This is the middle body of a servo motor. It holds the stator, joins two end shields and sheds heat to air at 40 °C. Sizes run from its front face; angles from horizontal.

- Shield faces 78 mm apart; spigots 100.96 mm across, 7 mm long, each with an O-ring.
- Four M5 shield screws at each end, on a 112 mm circle at 30° and every 90°.
- Steel stator 100.15 ± 0.05 mm across, from 10.5 to 66.5 mm, inserted from the front. Peak torque 12 N m. A vee notch at top centre, 47 mm back, takes an M4 cone-point screw.
- On top, 55 mm above the axis: a 36 mm square gasket centred at 58 mm; M3 screws at 53 and 63 mm, 10.5 mm either side; M4 earth screw at 61 mm; lead grommet 17.2 mm across by 5.7 mm at 70.3 mm.
- M8 bolt heads, 13 mm across, pass on a 130 mm circle at 45°.
- Stay within 110 mm square.
- 20,000 a year.

The section is constant and wants thin fins, so I extrude it in 6063-T6, saw it to 78 mm, then bore and tap it. It is a cross, 110 mm over the arms and 68 mm wide, round a 109 mm barrel. The relieved corners leave 4 mm between barrel and bolt heads.

The left and right sides have fifteen fins each, 1.4 mm thick. The deep gaps stop at a 106 mm circle, which keeps 3 mm of wall over the stator.

The bore is 100 mm H7, so the stator is shrunk in with 0.15 mm, or 0.065 to 0.20 mm over the tolerances. Hoop stress averages at most 0.20 / 100 × 70 GPa = 140 MPa round the bore; 6063-T6 yields at 170 MPa. The 3 mm walls between the fins carry more than that average, so at the tightest fit they may yield a little. They then still press on the stator with 170 MPa × 3 mm / 50 mm = 10 MPa, so the grip stays. Aluminium outgrows steel by 1.1 µm per kelvin across the bore, so the loosest fit lets go about 59 K above room temperature. The cone-point screw in the notch then holds the peak torque: 12 N m / 0.05 m = 240 N, little for an M4. A 99 mm shoulder at 66.5 mm stops the stack.

Both seats are 101 mm and 7.5 mm deep, with a tapered lead-in that lets the O-rings enter uncut. The M5 holes have 12 mm of thread. The flat top gives the gasket its face, with the lock screw, earth screw and lead slot all within its outline.

The part in CadQuery (millimetres):

```python
"""Housing. Its origin is the middle of its front face; Z points to the rear and Y up.

STACK_AT, STACK_END, BASE_AT, LEAD_AT, LOCK_SCREW_AT and EARTH_AT run from the motor's mounting face, FLANGE_T ahead of that.
"""

from math import cos, hypot, radians, sin, tan
import cadquery as cq

FRAME = 110
FLANGE_T = 12
PITCH = {3: 0.5, 4: 0.7, 5: 0.8, 6: 1}
SEAT_D, SEAT_DEPTH, SEAT_LEAD = 101, 7.5, (0.4, 1)  # H7, with a lead-in for the O-ring
TIE_PCD = 112
TIE_ANGLE = 30
TIE_THREAD = (5, 12, 15)
HOUSING_L, BLOCK_W, BARREL_D, ROOT_D = 78, 68, 109, 106  # the underside mirrors the top
FIN_T, FIN_PITCH, DEEP_GAPS = 1.4, 5.1, 4  # gaps to each side of the middle fin
EDGE_PITCH, EDGE_GAPS, EDGE_DEPTH = 4.3, 3, 2.5
FLUTE_R, FLUTES, WALL_FLUTE_AT, WALL_FLUTE_PITCH, BARREL_FLUTE_STEP = 0.55, 4, 45.6, 1.8, 2.4
SHOULDER_D = 99  # the stator stops on it
LEAD_SLOT, LEAD_AT = (17, 5.5), 82.3
LOCK_SCREW_AT, EARTH_AT = 59, 73  # both inside the connector base's gasket
BASE_AT = 70
BASE_SCREWS = (10, 21)
STATOR_D = 100
SHEET_T, SHEETS, STACK_AT = 0.5, 112, 22.5
HALF = FRAME / 2
STACK_L = SHEETS * SHEET_T
STACK_END = STACK_AT + STACK_L


def polar(r, angle):
    return r * cos(radians(angle)), r * sin(radians(angle))


def lean(height, angle):
    return height * tan(radians(angle))


def circle_of(d, count, start=0):
    return [polar(d / 2, start + 360 * k / count) for k in range(count)]


def corners_of(x, y):
    return [(x / 2, y / 2), (-x / 2, y / 2), (-x / 2, -y / 2), (x / 2, -y / 2)]


TIES = circle_of(TIE_PCD, 4, TIE_ANGLE)


def turned(*corners):
    """A half section through (radius, z) corners, revolved about Z."""
    return cq.Workplane("XZ").polyline(corners).close().revolve(360, (0, 0, 0), (0, 1, 0))


def tapped(size, thread, depth):
    """The room of a blind tapped hole that goes down from z = 0."""
    core = (size - PITCH[size]) / 2
    return turned((0, 0), (size / 2, 0), (size / 2, -thread), (core, -thread), (core, -depth), (0, -depth - lean(core, 20)))


def seat(d, mouth, way, depth=SEAT_DEPTH):
    """The turned contour of a spigot's seat, from its mouth inward along way."""
    return [(d / 2 + SEAT_LEAD[0], mouth), (d / 2, mouth + way * SEAT_LEAD[1]), (d / 2, mouth + way * depth)]


HOUSING_FRONT_BORE = [*seat(SEAT_D, 0, 1), (STATOR_D / 2 + 0.3, SEAT_DEPTH), (STATOR_D / 2, SEAT_DEPTH + 1), (STATOR_D / 2, STACK_END - FLANGE_T), (SHOULDER_D / 2, STACK_END - FLANGE_T)]
HOUSING_REAR_BORE = seat(SEAT_D, HOUSING_L, -1)
BASE_HOLES = [(y, BASE_AT + x - FLANGE_T) for x, y in corners_of(*BASE_SCREWS)]


def at_radius(r):
    """A test for lengthwise edges at radius r from the axis."""
    return lambda e: abs(hypot(e.Center().x, e.Center().y) - r) < 0.01


def at_fin_tip(e):
    return abs(abs(e.Center().x) - HALF) < 0.01 and abs(e.Center().y) < BLOCK_W / 2 - 1


def extruded_housing():
    """The extruded section, without its bore."""
    block = cq.Workplane("XY").box(FRAME, BLOCK_W, HOUSING_L, centered=(True, True, False)).edges("|Z").fillet(0.5)
    upright = cq.Workplane("XY").box(BLOCK_W, FRAME, HOUSING_L, centered=(True, True, False)).edges("|Z").fillet(0.5)
    barrel = cq.Workplane("XY").circle(BARREL_D / 2).extrude(HOUSING_L)
    body = block.union(upright).union(barrel)
    body = body.edges("|Z").filter(at_radius(BARREL_D / 2)).fillet(1)

    deep_gaps = (
        cq.Workplane("XY")
        .pushPoints([(0, side * (k + 0.5) * FIN_PITCH) for k in range(DEEP_GAPS) for side in (1, -1)])
        .rect(2 * FRAME, FIN_PITCH - FIN_T)
        .extrude(HOUSING_L)
        .cut(cq.Workplane("XY").circle(ROOT_D / 2).extrude(HOUSING_L))
    )
    body = body.cut(deep_gaps).edges("|Z").filter(at_radius(ROOT_D / 2)).fillet(0.5)

    edge_gaps = (
        cq.Workplane("XY")
        .pushPoints([
            (side * (HALF + EDGE_DEPTH), up * (DEEP_GAPS * FIN_PITCH + (k + 0.5) * EDGE_PITCH))
            for side in (1, -1) for k in range(EDGE_GAPS) for up in (1, -1)
        ])
        .slot2D(4 * EDGE_DEPTH, EDGE_PITCH - FIN_T)
        .extrude(HOUSING_L)
    )
    flutes_at = [
        (side * BLOCK_W / 2, up * (WALL_FLUTE_AT + k * WALL_FLUTE_PITCH))
        for side in (1, -1) for k in range(FLUTES) for up in (1, -1)
    ]
    for k in range(FLUTES):
        flutes_at += circle_of(BARREL_D, 4, 45 + (k - (FLUTES - 1) / 2) * BARREL_FLUTE_STEP)
    flutes = cq.Workplane("XY").pushPoints(flutes_at).circle(FLUTE_R).extrude(HOUSING_L)

    return body.cut(edge_gaps).cut(flutes).edges("|Z").filter(at_fin_tip).fillet(0.4)


housing = extruded_housing().cut(
    turned((0, 0), *HOUSING_FRONT_BORE, (SHOULDER_D / 2, HOUSING_L - SEAT_DEPTH), *HOUSING_REAR_BORE[::-1], (0, HOUSING_L))
)

rear_hole = tapped(*TIE_THREAD)
front_hole = rear_hole.rotate((0, 0, 0), (1, 0, 0), 180)
for x, y in TIES:
    housing = housing.cut(front_hole.translate((x, y, 0))).cut(rear_hole.translate((x, y, HOUSING_L)))

# lead slot and tapped holes, all under the connector base
top_openings = (
    cq.Workplane("XZ", origin=(0, HALF, 0))
    .pushPoints([(0, LEAD_AT - FLANGE_T)])
    .slot2D(*LEAD_SLOT)
    .pushPoints(BASE_HOLES)
    .circle(3 / 2)
    .pushPoints([(0, LOCK_SCREW_AT - FLANGE_T), (0, EARTH_AT - FLANGE_T)])
    .circle(4 / 2)
    .extrude(HALF / 2)
)

result = housing.cut(top_openings)
```
